Please design the front cover of a robot hand's palm. It hides the drives, takes no structural load and comes off for service. We need 300 a year.

Datum: x to the thumb, y to the back, z up from the table.
- Wrist flange: top z = 12, edge x -26.5 to 31 and y -21.5 to 29, with a 1.3 mm register step. An M2 screw rises at (-5, -13).
- Steel bridge: front face y = -15.1, M2 threads at x/z -20.5/68.5 and 16.5/68.5.
- Back cover: meets yours at y = -1.
- Finger roots: y = -7, x/z -32/100, -12/103, 8/108, 28/103. They pivot 15 mm lower and spread 20° and 12° outward, 0°, and 12° to the thumb. Each bends 78° forward at its root. Its gear case, with sensor and leads, reaches 8 mm from its axis towards the thumb and 7.2 mm away from it; the sleeve above is 19 mm wide.
- Thumb yoke: 8 mm wide, upright axis x 26.5, y -11.5, centre z 26.5. It swings 75°, from 15° in front of the x direction to straight forward, and rotates -10° to 33° about x/z 26.5/31.5. The thumb's root, 22 mm wide, sits 20.5 mm out on it. A stop block stands on the yoke from 13.8 to 22.4 mm out, up to z = 36.9. Three leads climb beside the yoke to z = 37 and enter the palm over its upright axis.
- A 1.5 mm key must reach a worm at x/z 14.5/26.5, which rotates with the thumb in a case whose front is at y = -18.7.

Keep within 100 mm width.

The cover carries no load but has to clear fingers and a thumb that move about several axes. At 300 a year, PA12 powder printing suits it: the slots, pockets and inner bosses would need a mould with many slides.

The wall is 1.6 mm, and 1.4 mm across the top band. It thins to 1.2 mm behind the thumb's scoop, and to 1.0 mm at the top of the collar round the middle finger. Two 6.4 mm bosses reach back to the bridge, so the screws clamp plastic against metal and do not bend the skin. Their heads sit recessed at y = -20.8. A third boss at the wrist takes an M2 insert.

The thumb slot starts at x = 18.5 and runs from z = 21 to 31.5. Its upper edge then climbs at 33°, with the rotating yoke. A scoop beside it clears the thumb's root, with a backing behind it where the skin is cut away.

The corner under the little finger slopes at 20°, to match its full spread. A curved slot 2.4 mm wide follows the worm, so the key reaches it at any thumb rotation.

CAD program (CadQuery, mm):

```python
"""Palm cover. With the slot that the yoke swings and rises in, the scoop for the thumb's ear, and the dent for its stop block."""

import math
import cadquery as cq

FINGER_PITCH, LITTLE_X, FINGER_Y = 20, -32, -7
FINGERS = {"little": ("short", 100, 2.5, 20, -1), "ring": ("standard", 103, 2, 12, -1),
           "middle": ("long", 108, 0, 0, 0), "index": ("standard", 103, 2, 12, 1)}
SPREAD_DROP = 15  # spread axis under the root axis
SWING_AT = (26.5, -11.5, 26.5)
ROTATION_RISE = 5  # rotation axis over the middle of the yoke
ROTATION_RANGE = (-10, 33)
LEAD = 0.3  # how far two pockets run past the frame's front, in the back cover's half
CLEAR = {1.6: 1.8, 2: 2.4, 3: 3.4}
PAN_HEAD = {1.6: (3.2, 1.3), 2: (4, 1.6), 3: (5.6, 2.4)}  # ISO 7045
INSERT_D = 3
MODULE = 0.5
WORM_D = 6
KEY_WAY = 2.4
BASE_TEETH = 36
BASE_CENTRES = (WORM_D + MODULE * BASE_TEETH) / 2
SLIDE = 0.2  # from the bridge's back face to the step in the web's rib
BOSS_GAP = 0.3
FOOT_TOP, FLANGE_TOP = 12, 13.3
FRAME_FRONT = 13
BRIDGE_FRONT, BRIDGE_BACK = -15.1, -12.1
COVER_FOOT = (-5, -13)
WALL, SEAM, PARTING = 1.6, 0.1, -1
FOOT = (FOOT_TOP, -26.5, 31, -21.5, 29, 1, 0.8, 0.88, 0)
HEEL = [(FOOT_TOP + SEAM, *FOOT[1:]), (17, -31.5, 35, -23.3, 30.4, -1, 0.82, 0.88, 0), (23, -36, 38.5, -24.6, 31, -3, 0.84, 0.88, 0),
        (30, -38.5, 40.5, -25.3, 31, -5, 0.86, 0.88, 0), (38, -39, 41, -25.5, 31, -6, 0.88, 0.88, 0)]
PALM = [HEEL[-1], (56.5, -40.5, 41, -23, 30, -6, 0.92, 0.9, 0), (82.5, -43, 42.5, -23.5, 26.5, -6, 0.95, 0.95, 0.17)]
BAND_TOP = (97.6, -41.5, 41, -20.5, 22, -6, 0.95, 0.92, 0.3)
RIB_HEIGHT, RIB_PROUD, BAND_WALL, WEB_END = 4.8, 0.6, 1.4, -6
FINGER_POCKETS = {"little": (-8.4, 8.8), "ring": (-9, 8.8), "middle": (-7.4, 8.5), "index": (-7.4, 10.4)}
PALM_SCREWS = [(-20.5, 68.5), (16.5, 68.5)]
PALM_SCREW_SEAT = -20.8
BAND_BLEND = 1
FIST_CORNER = 7.5  # the band's corner under the closed and spread little finger, from its spread axis
THUMB_SLOT = (18.5, 21, 31.5)  # from x, between these heights


def turned(point, angle):
    c, s = math.cos(math.radians(angle)), math.sin(math.radians(angle))
    return point[0] * c - point[1] * s, point[0] * s + point[1] * c


def box(u0, u1, v0, v1, r=0):
    return [(u, v, r) for u, v in ((u0, v0), (u1, v0), (u1, v1), (u0, v1))]


def level(axis, at):
    """The workplane across an axis: (y, z) for x, (x, z) for y, (x, y) for z."""
    return cq.Workplane({"x": "YZ", "y": "XZ", "z": "XY"}[axis], origin=tuple(at if axis == name else 0 for name in "xyz"))


def reach(axis, start, end):
    """The extrusion from start to end; the XZ plane faces -y."""
    return start - end if axis == "y" else end - start


def pad(axis, nodes, start, end):
    """A prism from start to end, with lines and tangent arcs through corners (u, v) or (u, v, radius)."""
    corners = [cq.Vector(node[0], node[1]) for node in nodes]
    sketch = level(axis, start)
    for k, node in enumerate(nodes):
        corner, r = corners[k], node[2] if len(node) == 3 else 0
        into = (corner - corners[k - 1]).normalized()
        out = (corners[(k + 1) % len(corners)] - corner).normalized()
        half = into.getAngle(out) / 2
        back = r * math.tan(half)
        a, b = corner - into * back, corner + out * back
        sketch = sketch.lineTo(a.x, a.y) if k else sketch.moveTo(a.x, a.y)
        if r:
            middle = corner + (out - into).normalized() * (r / math.cos(half) - r)
            sketch = sketch.threePointArc((middle.x, middle.y), (b.x, b.y))
    return sketch.close().extrude(reach(axis, start, end))


def holes(axis, centres, d, start, end):
    """Holes from start to end."""
    return level(axis, start).pushPoints(centres).circle(d / 2).extrude(reach(axis, start, end))


def section(z, x0, x1, y0, y1, mid, front, back, slope):
    x = (x0 + x1) / 2
    ring = [cq.Vector(u, v, z + slope * v) for u, v in ((x1, mid), (x1, y1), (x, y1), (x0, y1), (x0, mid), (x0, y0), (x, y0), (x1, y0), (x1, mid))]
    quarters = [(*ring[2 * k:2 * k + 3], full) for k, full in enumerate((back, back, front, front))]
    return cq.Wire.assembleEdges([cq.Edge.makeBezier([a, a + (corner - a) * full, b + (corner - b) * full, b]) for a, corner, b, full in quarters])


def skin(rows, ruled=False):
    return cq.Workplane(obj=cq.Solid.makeLoft([section(*row) for row in rows], ruled))


def inset(row, by, lift=0):
    return (row[0] + lift, row[1] + by, row[2] - by, row[3] + by, row[4] - by, *row[5:])


def inside(rows, wall):
    """The rows of the room behind a wall of even thickness."""
    room = []
    for k, row in enumerate(rows):
        a, b = rows[max(k - 1, 0)], rows[min(k + 1, len(rows) - 1)]
        room.append((row[0], *(row[i] + (-1) ** (i + 1) * wall * math.hypot(1, (b[i] - a[i]) / (b[0] - a[0])) for i in range(1, 5)), *row[5:]))
    return room


FINGER_X = {name: LITTLE_X + k * FINGER_PITCH for k, name in enumerate(FINGERS)}
SPREAD_AXES = {name: (FINGER_X[name], f[1] - SPREAD_DROP) for name, f in FINGERS.items() if f[3]}
ROTATION_AXIS = (SWING_AT[0], SWING_AT[2] + ROTATION_RISE)


def palm_body(wall=0):
    """The palm's outer body with the rib of its knuckle band, or the room inside it, which is open at the wrist."""
    heel, rim = inside(HEEL, wall), PALM[-1]
    rib = [] if wall else [inset(rim, -RIB_PROUD, lift) for lift in (RIB_PROUD, RIB_HEIGHT - RIB_PROUD)]
    top = inset(BAND_TOP, BAND_WALL * wall / WALL, -BAND_WALL * wall / WALL)
    body = skin(heel).union(
        skin([heel[-1], *(inset(row, wall) for row in PALM[1:]), *rib, inset(rim, wall, RIB_HEIGHT), top], ruled=True))
    return body if wall else body.faces(">Z").edges().fillet(BAND_BLEND)


def palm_shell():
    """Both covers as one, with the collar of the middle finger, four finger pockets, and the side arch that the thumb rises into."""
    middle, front, back = FINGER_X["middle"], FINGER_Y - 10, FINGER_Y + 16.5
    shell = (
        palm_body()
        .union(skin([(90, middle - 8.8, middle + 9.8, front - 2, back + 2, -4, 0.98, 0.98, 0),
                     (98.5, middle - 8.4, middle + 9.5, front, back + 1, -4, 0.98, 0.98, 0.15)]))
        .cut(palm_body(WALL))
        .union(pad("x", [(-19.8, 90), (BRIDGE_BACK - 1, 90), (BRIDGE_BACK - SLIDE, 90.8), (WEB_END, 90.8), (WEB_END, 95.5), (-19.8, 91)],
                   LITTLE_X + 6, FINGER_X["ring"] - 6))  # rib under the slimmest web
    )
    for name, (left, right) in FINGER_POCKETS.items():
        x = FINGER_X[name]
        start, end = (front + 2, FRAME_FRONT + LEAD) if name == "middle" else (front, back)
        shell = shell.cut(pad("z", [(x + left, start, 5), (x + right, start, 5), (x + right, end, 1), (x + left, end, 1)], 88, 110))
    for name, start in (("ring", WEB_END), ("index", PARTING)):  # the webs end between the fingers
        shell = shell.cut(pad("z", box(LITTLE_X, FINGER_X[name], start, back), 88, 110))
    return (
        shell
        .cut(pad("z", box(LITTLE_X - 8.7, LITTLE_X, 6, FRAME_FRONT + LEAD), 84.8, 92))
        .cut(pad("x", [(FINGER_Y - 6, 87.6, 2), (back, 89.3, 2), (back + 3.8, 91.5, 1), (back + 3.8, 110), (FINGER_Y - 10, 110)], -50, LITTLE_X))
        .cut(pad("x", [(-19, 17, 2), (-0.5, 17, 4), (1.5, 51, 9), (-18, 51, 9), (-20, 37, 10)], 31, 50))
    )


def cover_bosses(centres, start, end):
    """Screw bosses from the bridge out into the palm's wall."""
    return level("y", start).pushPoints(centres).circle(3.2).extrude(reach("y", start, end)).intersect(palm_body(WALL / 2))


start, low, high = THUMB_SLOT
rise = ROTATION_AXIS[0] + 0.8
slot = [(start, low, 1), (50, low), (50, high + (50 - rise) * math.tan(math.radians(ROTATION_RANGE[1]))), (rise, high, 3), (start, high, 1)]
scoop = [(9.5, 19.3), (13, 20.6), (15.5, 20, 3), (21.5, 16.5, 3), (26, 19.5), (26, 23), (21.5, 23), (21, 38, 8), (15.5, 43, 6), (10.5, 44, 1)]
scoop_wall = [(8, 17.5), (14, 18.8), (21.5, 14.8), (27.5, 18.5), (27.5, 23), (22.9, 23), (22.5, 39, 8), (16, 44.5, 6), (9, 45.8, 2)]


def worm_top(offset):
    """Three points on the way of the swing worm's top, offset from the rotation axis outwards."""
    scale = 1 + offset / math.hypot(BASE_CENTRES, ROTATION_RISE)
    points = [turned((-BASE_CENTRES * scale, -ROTATION_RISE * scale), angle) for angle in (ROTATION_RANGE[0], 0, ROTATION_RANGE[1])]
    return [(ROTATION_AXIS[0] + u, ROTATION_AXIS[1] + v) for u, v in points]


outer, inner = worm_top(KEY_WAY / 2), worm_top(-KEY_WAY / 2)
key_way = (  # for the swing worm's release key
    level("y", -30)
    .moveTo(*outer[0])
    .threePointArc(outer[1], outer[2])
    .tangentArcPoint(inner[2], relative=False)
    .threePointArc(inner[1], inner[0])
    .tangentArcPoint(outer[0], relative=False)
    .close()
    .extrude(reach("y", -30, -10))
)
dent = (
    pad("z", [(25, -26.5), (50, -26.5), (50, -16), (34.2, -16), (32.4, -20.6, 8)], high, 52)
    .intersect(pad("y", [(25, high), (41, high), (41, 51), (25, 39.5)], -30, -10))
)
backing = (
    pad("y", scoop_wall, -30, -20.2)
    .union(pad("z", [(22.8, -26.5), (42, -26.5), (42, -18.2), (34.2, -18.2), (34.2, -12), (32.8, -12), (32.8, -16), (31.2, -19.8, 7)], high, 51))
    .union(pad("z", box(COVER_FOOT[0] - 3.5, COVER_FOOT[0] + 3.5, -30, COVER_FOOT[1] + 3.5, 3), FLANGE_TOP, FLANGE_TOP + 5))
    .intersect(palm_body(WALL / 2))
)
spread_x, spread_z = SPREAD_AXES["little"]
fist = [turned(node[:2], FINGERS["little"][3]) for node in box(-FINGER_PITCH, 2, FIST_CORNER, FINGER_PITCH)]
cover = (
    palm_shell()
    .cut(pad("y", box(-80, 80, -20, 140), PARTING - SEAM, 60))
    .union(backing)
    .union(cover_bosses(PALM_SCREWS, BRIDGE_FRONT, -30))
    .cut(dent)
    .cut(pad("y", [(spread_x + u, spread_z + v) for u, v in fist], -30, FINGER_Y))
    .cut(pad("y", scoop, -30, -21.4))
    .cut(pad("y", slot, -30, -10))
    .cut(key_way)
    .cut(pad("x", [(-19, high), (-11, high), (-11, 38.5), (-14.5, 38.5, 2), (-19, 35.5)], 30, 35))  # way for the thumb's leads
    .cut(holes("y", PALM_SCREWS, PAN_HEAD[2][0] + BOSS_GAP, -30, PALM_SCREW_SEAT))
    .cut(holes("y", PALM_SCREWS, CLEAR[2], PALM_SCREW_SEAT, BRIDGE_FRONT))
    .cut(holes("z", [COVER_FOOT], INSERT_D, FLANGE_TOP, FLANGE_TOP + 5))
)

result = cover
```
